Design the magnet body of a 24 V holding brake. Its coil pulls a steel armature back against springs.

Datum: shaft axis and the flat rear seat; 90 degrees is up.
- Seat: pilot 55.9 mm, 4 mm high. Three M4 screws enter 6 mm from behind, radius 50.5 mm, at 20, 160 and 270 degrees.
- Coil ring: 72.9 to 92.1 mm diameter, 16.6 mm high, with a 7.25 mm wide socket pointing up. It gives 380 ampere-turns when hot.
- Armature: 56 to 112 mm diameter, 0.2 mm ahead of the front face.
- Six springs, 7 mm across, 15.2 mm long as fitted, 77 N each.
- Three 7 mm spacers on the front face, radius 52.5 mm, at 30, 150 and 270 degrees, with M4 screws reaching 4.8 mm in.

Room: 116 mm diameter, 23 mm long. 10,000 a year.

The body is a magnetic path first, so it is pressed from soft iron powder and sintered. Bore, coil pocket and socket slot come from the press; turned from solid, they would cost nearly half of the slug.

It is 112 mm across, 56.2 mm in the bore and 22 mm long. The pocket runs from 72.5 to 92.5 mm, 17.5 mm deep. That leaves an inner pole of 1,650 mm² and an outer one of about 2,770 mm².

Beating 462 N of springs takes 0.66 T at the inner pole, and about 170 of the 380 ampere-turns to cross both gaps. The 4.5 mm floor then carries 1.1 T.

The six spring holes sit in the wide outer pole, 7.3 mm across and 15 mm deep, so the springs take no length. An 8 mm slot lets the socket out at the top. All M4 holes are blind, tapped 7.2 mm deep. The pole faces are ground after drilling, because the gap is set from them.

CAD program (OpenSCAD, mm):

```openscad
// Brake body.

$fn = 192;
eps = 0.01;

LEAD_IN = 0.5;
TAP_DRILL = 3.3;
DRILL_POINT = 140;
M4_THREAD = [7.2, 8.5];  // a pair is tapped depth and drilled depth
REAR_HUB_D = 56;
BRAKE_D = 112;
BRAKE_BORE = REAR_HUB_D + 0.2;
BRAKE_L = 22;
BRAKE_POCKET = [72.5, 92.5, 17.5];
BRAKE_SLOT_W = 8;
SPACER_R = 52.5;
SPACER_ANGLES = [30, 150, 270];
MOUNT_R = 50.5;
MOUNT_ANGLES = [20, 160, 270];  // uneven, so that the brake fits its shield only with the socket up
SPRINGS = 6;
SPRING_POCKET = [7.3, 15];
SPRING_R = (BRAKE_D + BRAKE_POCKET[1]) / 4;

function polar(r, angle) = [r * cos(angle), r * sin(angle)];

// Faces away from the shaft end.
module rearward(z = 0) {
    translate([0, 0, z]) rotate([0, 180, 0]) children();
}

// A blind tapped hole that runs down from z = 0.
module tapped_hole(d, thread, drilled) {
    core = TAP_DRILL / 2;
    rotate_extrude()
        polygon([
            [0, eps], [d / 2, eps], [d / 2, -thread], [core, -thread],
            [core, -drilled], [0, -drilled - core / tan(DRILL_POINT / 2)]
        ]);
}

SPACERS = [for (a = SPACER_ANGLES) polar(SPACER_R, a)];
BRAKE_MOUNTS = [for (a = MOUNT_ANGLES) polar(MOUNT_R, a)];
SPRING_PLACES = [for (k = [0 : SPRINGS - 1]) polar(SPRING_R, 360 * k / SPRINGS)];

// The coil's ring, and the slot through the outer pole by which its socket goes in with it.
module coil_pocket() {
    difference() {
        union() {
            circle(d = BRAKE_POCKET[1]);
            translate([-BRAKE_SLOT_W / 2, 0]) square([BRAKE_SLOT_W, BRAKE_D / 2 + 1]);
        }
        circle(d = BRAKE_POCKET[0]);
    }
}

bore = BRAKE_BORE / 2;

difference() {
    rotate_extrude()
        polygon([
            [bore + LEAD_IN, 0], [BRAKE_D / 2, 0], [BRAKE_D / 2, BRAKE_L],
            [bore, BRAKE_L], [bore, LEAD_IN]
        ]);

    translate([0, 0, BRAKE_L - BRAKE_POCKET[2]])
        linear_extrude(BRAKE_POCKET[2] + eps) coil_pocket();

    for (p = SPRING_PLACES)
        translate([p[0], p[1], BRAKE_L - SPRING_POCKET[1]])
            cylinder(d = SPRING_POCKET[0], h = SPRING_POCKET[1] + eps);

    for (p = SPACERS)
        translate([p[0], p[1], BRAKE_L]) tapped_hole(4, M4_THREAD[0], M4_THREAD[1]);

    rearward()
        for (p = BRAKE_MOUNTS)
            translate([p[0], p[1], 0]) tapped_hole(4, M4_THREAD[0], M4_THREAD[1]);
}
```
